Customers bolt grippers to this part, which sits on the front end of a steel slide. Heights run from the module's foot, widths from its centre line.

The slide's end is 42 wide, from z 54.5 to 68.5. It has M5 threads at ±12.5, z 62, M4 threads in its underside 5 mm back at ±6.5, and a 3.04 mm slot on the centre line, open downward, for a pin at z 57.5. Magnets start 12.75 mm back under the slide.

Tool face, with centring sleeves:
- M6 at ±40, z 20.5 and 60.5; 12 mm
- M5 at ±30, z 15 and 55; 10 mm
- M4 at ±22.5, z 32, 47 and 62; 8 mm
- M5 screws from behind at ±17, z 12.5 and 37.5; 8 mm sleeves at z 25
- a 12 mm key on the centre line, with 5 mm reamed holes in its keyway at z 12.5 and 47

Each side of the part has M4 threads at z 28, 41 and 54, 4 mm ahead of its back face.

Stay within 97 mm width, above the foot and below the slide's top. Loads: 600 N down, 104 N along the stroke. 400 a year.

The hole patterns nearly draw the plate. The 12 mm seats at ±40 reach 46 mm from the centre, so a width of 93.2 mm leaves 0.6 mm outside them. It runs from z 7 to 68, half a millimetre below the slide's top, so tooling on the slide can overhang it.

I mill it from 6061-T6, 16 mm thick: the whole tool face in one set-up, so that all patterns agree, then the back. Black anodising protects it.

A shelf on the back, 11.5 mm long and 6 mm thick, lies under the slide and sets the height. It ends 1.25 mm short of the first magnet. Its two M4 screws carry the 600 N, and two M5, 7.5 mm above the slide's lower edge, take the tilt. A pressed 3 mm pin only centres it.

The screws from behind get 9 mm seats, 5.5 mm deep. The lower two open downward.

The model, in CadQuery:

```python
"""Front plate."""

from math import radians, tan
import cadquery as cq

PITCH = {3: 0.5, 4: 0.7, 5: 0.8, 6: 1, 8: 1.25}
DRILL_POINT = 140
PRESS = 0.02


class HoleSize:
    """d to depth, tapped if it has a pitch; seat is a counterbore (diameter, depth), lead the chamfer at its mouth."""

    def __init__(self, d, depth, pitch=0, through=False, seat=(), lead=0.3, reamed=False, centring=False):
        self.d = d
        self.depth = depth
        self.pitch = pitch
        self.through = through
        self.seat = seat
        self.lead = lead
        self.reamed = reamed
        self.centring = centring  # the seat is H7, for a centring sleeve

    @property
    def core(self):
        return round(self.d - self.pitch + 0.001, 1) if self.pitch else self.d

    @property
    def drilled(self):
        return self.depth if self.through else self.depth + 3 * self.pitch


def tapped(d, depth, **more):
    return HoleSize(d, depth, PITCH[d], **more)


TOP = (0, 0, 0)
NEAR = (90, 0, 0)
FAR = (-90, 0, 0)
FRONT = (0, -90, 0)
REAR = (0, 90, 0)
SIDES = (-1, 1)
CROSS_L = 34
CROSS_W = 25
SLIDE_T = 14
SLIDE_TOP = 68.5
SLIDE_Z = SLIDE_TOP - SLIDE_T
ROLLER_Z = 62
END_SCREW_Y = 12.5
END_DOWEL_D = 3
END_DOWEL_Z = 57.5
SHELF_SCREWS = [(5, s * 6.5) for s in SIDES]
PLATE_T, PLATE_W, PLATE_Z, PLATE_TOP, PLATE_CORNER = 16, 93.2, 7, 68, 0.8
KEYWAY_W, KEYWAY_DEPTH = 12, 1.5  # for the 12 x 2 centring key
SHELF_L, SHELF_T, SHELF_W, SHELF_CHAMFER = 11.5, 6, 40, 2
PLATE_CROSS_Z = 25


def plate_pattern(span, *heights, x=-PLATE_T):
    return [(x, s * span / 2, z) for s in SIDES for z in heights]


PLATE_FRONT_HOLES = [
    (tapped(6, PLATE_T, through=True, seat=(12, 3.4), centring=True, lead=0), plate_pattern(80, 20.5, 60.5)),
    (tapped(5, PLATE_T, through=True, seat=(10, 3.4), centring=True, lead=0), plate_pattern(60, 15, 55)),
    (tapped(4, 11, seat=(8, 2.7), centring=True, lead=0.15), plate_pattern(45, 32, 47, 62)),
    (HoleSize(0, 0, seat=(8, 2.7), centring=True, lead=0.15), plate_pattern(CROSS_L, PLATE_CROSS_Z)),
    (HoleSize(5.5, PLATE_T, through=True, lead=0.15), plate_pattern(CROSS_L, PLATE_CROSS_Z - CROSS_W / 2, PLATE_CROSS_Z + CROSS_W / 2)),
    (HoleSize(5.5, PLATE_T, through=True, seat=(9.8, 5.7), lead=0.15), plate_pattern(2 * END_SCREW_Y, ROLLER_Z)),
    (HoleSize(5, 8, reamed=True), [(KEYWAY_DEPTH - PLATE_T, 0, z) for z in (12.5, 47)]),
    (HoleSize(2, 10, lead=0), [(KEYWAY_DEPTH - PLATE_T, 0, END_DOWEL_Z)]),
]
PLATE_HEAD_SEAT = HoleSize(0, 0, seat=(9, 5.5), lead=0)
PLATE_HEAD_SPOTS = plate_pattern(CROSS_L, PLATE_CROSS_Z + CROSS_W / 2, x=0)
PLATE_NOTCH_SPOTS = plate_pattern(CROSS_L, PLATE_CROSS_Z - CROSS_W / 2, x=0)
PLATE_DOWEL_SEAT = HoleSize(END_DOWEL_D - PRESS, 6.5, reamed=True)
PLATE_SIDE_THREAD, PLATE_SIDE_X, PLATE_SIDE_ZS = tapped(4, 7), -4, (28, 41, 54)
SHELF_BORE = HoleSize(4.5, SHELF_T, through=True, lead=0)


def drilled(size):
    """A hole of the given size, from the origin into -z."""
    mouth = (size.seat[0] if size.seat else size.d) / 2
    outline = [(0, 0), (mouth + size.lead, 0)] + [(mouth, -size.lead)] * bool(size.lead)
    if size.seat:
        outline += [(mouth, -size.seat[1]), (size.d / 2, -size.seat[1])]
    if size.d:
        outline += [(size.d / 2, -size.depth)]
        if size.drilled > size.depth:
            outline += [(size.core / 2, -size.depth), (size.core / 2, -size.drilled)]
        outline += [(0, -size.drilled - (0 if size.through else size.core / 2 / tan(radians(DRILL_POINT / 2))))]
    return cq.Workplane("XZ").polyline(outline).close().revolve(360, (0, 0), (0, 1)).val()


def drill(body, size, side, points):
    hole = drilled(size)
    for point in points:
        body = body.cut(cq.Workplane(obj=hole.moved(cq.Location(point, side))))
    return body


plate = (
    cq.Workplane("YZ")
    .center(0, (PLATE_Z + PLATE_TOP) / 2)
    .rect(PLATE_W, PLATE_TOP - PLATE_Z)
    .extrude(-PLATE_T)
    .edges("|X")
    .chamfer(PLATE_CORNER)
)
plate = plate.cut(cq.Workplane(origin=(-PLATE_T, 0, 0)).box(2 * KEYWAY_DEPTH, KEYWAY_W, 2 * SLIDE_TOP))

# the shelf on which the slide's end lies
shelf = cq.Workplane(origin=(0, 0, SLIDE_Z - SHELF_T)).box(SHELF_L, SHELF_W, SHELF_T, centered=(False, True, False))
plate = plate.union(shelf.faces(">X").edges("<Z").chamfer(SHELF_CHAMFER))

for size, points in PLATE_FRONT_HOLES:
    plate = drill(plate, size, FRONT, points)
plate = drill(plate, PLATE_HEAD_SEAT, REAR, PLATE_HEAD_SPOTS)

# the lower screw seats open downward
plate = plate.cut(
    cq.Workplane("YZ")
    .pushPoints([(y, 0) for _, y, _ in PLATE_NOTCH_SPOTS])
    .slot2D(2 * PLATE_NOTCH_SPOTS[0][2] + PLATE_HEAD_SEAT.seat[0], PLATE_HEAD_SEAT.seat[0], 90)
    .extrude(-PLATE_HEAD_SEAT.seat[1])
)

plate = drill(plate, PLATE_DOWEL_SEAT, REAR, [(0, 0, END_DOWEL_Z)])
plate = drill(plate, SHELF_BORE, TOP, [(x, y, SLIDE_Z) for x, y in SHELF_SCREWS])
for s, side in zip(SIDES, (NEAR, FAR)):
    plate = drill(plate, PLATE_SIDE_THREAD, side, [(PLATE_SIDE_X, s * PLATE_W / 2, z) for z in PLATE_SIDE_ZS])

result = plate
```
